We need the rear half of a small robot's backpack. It covers the controller, clamps the servo leads and carries a guard on each side.

Datum: the front half's rim, centre; x across, y up, z backward. The rim is 82 x 66 mm. Eight notches in it, 0.8 mm deep, hold flat leads with 1 mm cores. Two posts at x ±32, y 0 stand 2 mm beyond the rim. They are 4.2 mm thick there, with pilot holes for 2 mm screws that should enter by 4 mm of their 6.

Plugs and wires reach z 26, and the board gives off some heat.

The guards lie on the sides at x ±41. Each has two 2 mm screws at y ±20, z 8.5, which enter by 4 mm, and two 4.4 mm pegs, 2.1 mm long, at y ±10, z 22. A lip on each, 36 mm tall, laps 3 mm behind the rear wall, its front at z 32.55. Falls on the back arrive through pegs and lips. Make 1,000 a year.

This is a box, 82 x 66 mm and 32.5 mm deep, with 1.8 mm walls, moulded in ABS. Its rear wall ends 0.05 mm in front of the guards' lips, so a fall pushes straight into it. Inside, 30.7 mm of depth clears the wires.

Its rim is flat. Where it closes over the notches it squeezes the 1 mm cores to 0.8 mm, so the lid itself holds every lead and no separate clamps are needed.

Two hollow posts come down to the front half's posts, which enter them by 2 mm in 4.4 mm holes and place the lid. The screw seat is 2 mm further on, so a 6 mm screw enters the post by 4 mm. A driver reaches it from behind through the post.

Each side has 4.6 mm holes for the guard's pegs and thickened spots for its screws; slides form the holes. The outsides of these two walls have no draft over their 32.5 mm, so each slide must form the whole side, not only its holes. Five slots in the rear wall let warm air out. The upper and lower rear edges are sloped.

The part in CadQuery (millimetres):

```python
"""Backpack lid. Here z = 0 lies 16.6 mm in front of the brief's datum: the rim is at z = PACK_SPLIT."""

import math
import cadquery as cq

CLEAR = 2.4
PILOT = 1.6
HEAD_ROOM = 4.4
BOSS_D = 4.4
SCREW_SEAT = 2  # under the head of a 2 x 6 screw, so that it grips two diameters
DRAFT = 1
LEAST_DRAFT = 0.6
LEAD_IN = 0.3
PACK_W = 82
PACK_H = 66
PACK_WALL = 1.8
PACK_SPLIT, PACK_DEPTH, PACK_CHAMFER = 16.6, 49.1, (11, 10)
PACK_POSTS, POST_SPIGOT = [(-32, 0), (32, 0)], 2  # lid screws; their posts enter the lid and place it
WING_SLOT_X = 8.5
WING_SCREW = 20
WING_PEGS = [(22, -10), (22, 10)]
WING_PEG_D = 4.4
WING_PEG_PLAY = 0.2


def lean(height, angle=DRAFT):
    return height * math.tan(math.radians(angle))


def post(x, y, diameter, start, end, taper):
    """A round, tapered post along z, with that diameter at the start."""
    height = end - start
    return cq.Solid.makeCone(diameter / 2, diameter / 2 - lean(height, taper), height, cq.Vector(x, y, start))


def bores(points, diameter, start, depth):
    return cq.Workplane("XY", origin=(0, 0, start)).pushPoints(points).circle(diameter / 2).extrude(depth)


LID_SEAT = PACK_SPLIT + POST_SPIGOT + SCREW_SEAT
WING_PILOTS = [(y, PACK_SPLIT + WING_SLOT_X) for y in (-WING_SCREW, WING_SCREW)]


def lid_profile(inset):
    top, (drop, run), rear = PACK_H / 2 - inset, PACK_CHAMFER, PACK_DEPTH - inset
    half = [
        (top, PACK_SPLIT),
        (top - lean(PACK_DEPTH - PACK_SPLIT), rear - run + 0.6 * inset),
        (top - drop + 0.6 * inset, rear),
    ]
    return half + [(-y, z) for y, z in half[::-1]]


def lid_block(inset):
    """The lid's profile along x, with its four rear edges rounded."""
    return (
        cq.Workplane("YZ")
        .polyline(lid_profile(inset))
        .close()
        .extrude(PACK_W / 2, both=True)
        .edges("|X")
        .edges("not <Z")
        .fillet(2)
    )


half, inner = PACK_W / 2, PACK_W / 2 - PACK_WALL

room = lid_block(PACK_WALL).intersect(
    cq.Workplane("XY", origin=(0, 0, PACK_SPLIT))
    .rect(2 * inner, 2 * PACK_H)
    .extrude(PACK_DEPTH, taper=LEAST_DRAFT)
)
for x, y in PACK_POSTS:
    room = room.cut(post(x, y, 7.2, PACK_SPLIT, PACK_DEPTH, -LEAST_DRAFT))

# blocks for the wing screws, drawn at their wide rear end
for side in (1, -1):
    for y, z in WING_PILOTS:
        height = PACK_DEPTH - z + 2
        width = 4.2 + 2 * lean(height, 0.5)
        room = room.cut(
            cq.Workplane("XY", origin=(side * (half - 2.1), y, z - 2.4 + height))
            .workplane(invert=True)
            .rect(width, width)
            .extrude(height, taper=0.5)
        )

lid = lid_block(0).cut(room)
for x, y in PACK_POSTS:
    lid = lid.cut(post(x, y, HEAD_ROOM, LID_SEAT, PACK_DEPTH, -LEAST_DRAFT))
lid = lid.cut(bores(PACK_POSTS, BOSS_D, PACK_SPLIT, POST_SPIGOT))
for x, y in PACK_POSTS:
    lid = lid.cut(post(x, y, BOSS_D + 2 * LEAD_IN, PACK_SPLIT, PACK_SPLIT + 2 * LEAD_IN, 45))
lid = lid.cut(bores(PACK_POSTS, CLEAR, PACK_SPLIT, PACK_DEPTH - PACK_SPLIT))

for side in (1, -1):
    wall = cq.Workplane("YZ", origin=(side * half, 0, 0))
    lid = lid.cut(wall.pushPoints(WING_PILOTS).circle(PILOT / 2).extrude(-side * 5, combine=False))
    lid = lid.cut(
        wall.pushPoints([(y, PACK_SPLIT + x) for x, y in WING_PEGS])
        .circle((WING_PEG_D + WING_PEG_PLAY) / 2)
        .extrude(-side * 3, combine=False)
    )

# vents
lid = lid.cut(
    cq.Workplane("XY", origin=(0, 0, PACK_DEPTH))
    .rarray(1, 6, 1, 5)
    .rect(32, 2)
    .extrude(-PACK_WALL)
    .edges("|Z")
    .fillet(0.9)
)

result = lid
```
